This spring contact joins one blade of an RJ45 plug to a circuit board. Datum: board's top face, socket's front face; mm.
- It lies in a plastic groove, 0.7 wide and 0.5 deep, floor at z 0.9, from y 4.9 to a tail hole centred on y 7.1. It must hold there before soldering.
- Board: 1.6 thick, hole 0.9.
- Neighbours stand 1.02 to each side.
- Nothing may reach forward of y 2.
- A comb above holds the free arm down: slot 0.56 wide, root at z 8.44 at y 11, sloping at 21 degrees.
- The plug enters from the front above the contact and pushes the arm down by up to 1.3 at the comb. Force on the plug: at least 1 N.
- Current 0.3 A.
- 2.9 million a year.

A straight arm from the groove would be shorter, and 1.3 of stroke would stress it more. The strip therefore runs forward, turns back in a hairpin and rises rearward as a 10 mm arm at 21 degrees. The hairpin adds spring length and keeps 0.25 clear of the front limit.

Phosphor bronze, bought spring-hard, is 0.45 thick. The bends have an inside radius of 0.9, two thicknesses. The hairpin, which bends most, is 0.66 wide. The arm narrows to 0.46 to run in the comb, where the current density is 0.3 / 0.207 = 1.4 A/mm².

The shape is drawn as the comb holds it. The die sets the arm 2.5 degrees higher, so that it already presses when a plug arrives. The lowest plugs should then get just over 1 N, which is to be tested.

Barbs 0.79 wide bite the groove. The tail ends in a point 1.4 below the board. Stamped and plated.

CAD program (OpenSCAD, mm):

```openscad
// Short contact.

$fn = 96;

CONTACT_T = 0.45;
CONTACT_W = 0.46;
CONTACT_R = 0.9;
SPRING_W = 0.66;
BARB_W = 0.79;
BARB_L = 0.8;
RUN_Z = [0.9, 2.35];
GRIP_Y = [4.9, 7.4];
TAIL_Y = [7.1, 9.64];
TAIL_L = 3;
ARM_AT = [3.2, 5.2];
ARM_ANGLE = 21;
ARM_L = 10;
ARM_HALF = [[SPRING_W / 2, 0], [CONTACT_W / 2, 1.5], [CONTACT_W / 2, ARM_L]];
TAIL_HALF = [[SPRING_W / 2, -0.1], [CONTACT_W / 2, -0.4], [CONTACT_W / 2, 0.6 - TAIL_L], [CONTACT_W / 4, -TAIL_L]];
HAIRPIN_R = CONTACT_R + CONTACT_T / 2;
HAIRPIN_TURN = 90 - ARM_ANGLE / 2;  // two like bends with a straight crown between them
CROWN = [for (z = RUN_Z) (ARM_AT[1] - z - CONTACT_T / 2 - HAIRPIN_R * (1 + cos(ARM_ANGLE))) / sin(HAIRPIN_TURN)];
HAIRPIN_Y = [for (crown = CROWN) ARM_AT[0] + HAIRPIN_R * sin(ARM_ANGLE) + crown * cos(HAIRPIN_TURN)];

eps = 0.01;  // overlap of joined pieces

// A whole outline from its right half.
function mirrored(half) =
    concat(half, [for (i = [len(half) - 1:-1:0]) [-half[i][0], half[i][1]]]);

// The point at an angle on a circle.
function polar(centre, radius, angle) = centre + radius * [cos(angle), sin(angle)];

// The points along a circle from one angle to another.
function arc(centre, radius, start, end) =
    let (steps = ceil($fn * abs(end - start) / 360))
    [for (i = [0:steps]) polar(centre, radius, start + (end - start) * i / steps)];

n = 0;

t = CONTACT_T;
z = RUN_Z[n] + CONTACT_T / 2;
inner = HAIRPIN_R - t / 2;
outer = HAIRPIN_R + t / 2;

// bend centres, and the angles where the hairpin's bends start and end
knee = [TAIL_Y[n] - HAIRPIN_R, z - HAIRPIN_R];
lower = [HAIRPIN_Y[n], z + HAIRPIN_R];
upper = polar(ARM_AT, HAIRPIN_R, ARM_ANGLE - 90);
a0 = 270;
a2 = a0 - HAIRPIN_TURN;
a4 = a2 - HAIRPIN_TURN;

module contact() {
    rotate([90, 0, 90])
        linear_extrude(SPRING_W, center = true)
            polygon(concat(
                [[TAIL_Y[n] + t / 2, TAIL_HALF[0][1]]],
                arc(knee, outer, 0, 90),
                arc(lower, inner, a0, a2),
                arc(upper, inner, a2, a4),
                arc(upper, outer, a4, a2),
                arc(lower, outer, a2, a0),
                arc(knee, inner, 90, 0),
                [[TAIL_Y[n] - t / 2, TAIL_HALF[0][1]]]
            ));
}

module arm() {
    translate([0, ARM_AT[0], ARM_AT[1]])
        rotate([ARM_ANGLE, 0, 0])
            linear_extrude(t, center = true)
                polygon(mirrored(concat([ARM_HALF[0] - [0, eps]], ARM_HALF)));
}

module tail() {
    translate([0, TAIL_Y[n], 0])
        rotate([90, 0, 0])
            linear_extrude(t, center = true)
                polygon(mirrored(concat([TAIL_HALF[0] + [0, eps]], TAIL_HALF)));
}

module barb() {
    translate([-BARB_W / 2, GRIP_Y[n], RUN_Z[n]])
        cube([BARB_W, BARB_L, t]);
}

union() {
    contact();
    arm();
    tail();
    barb();
}
```
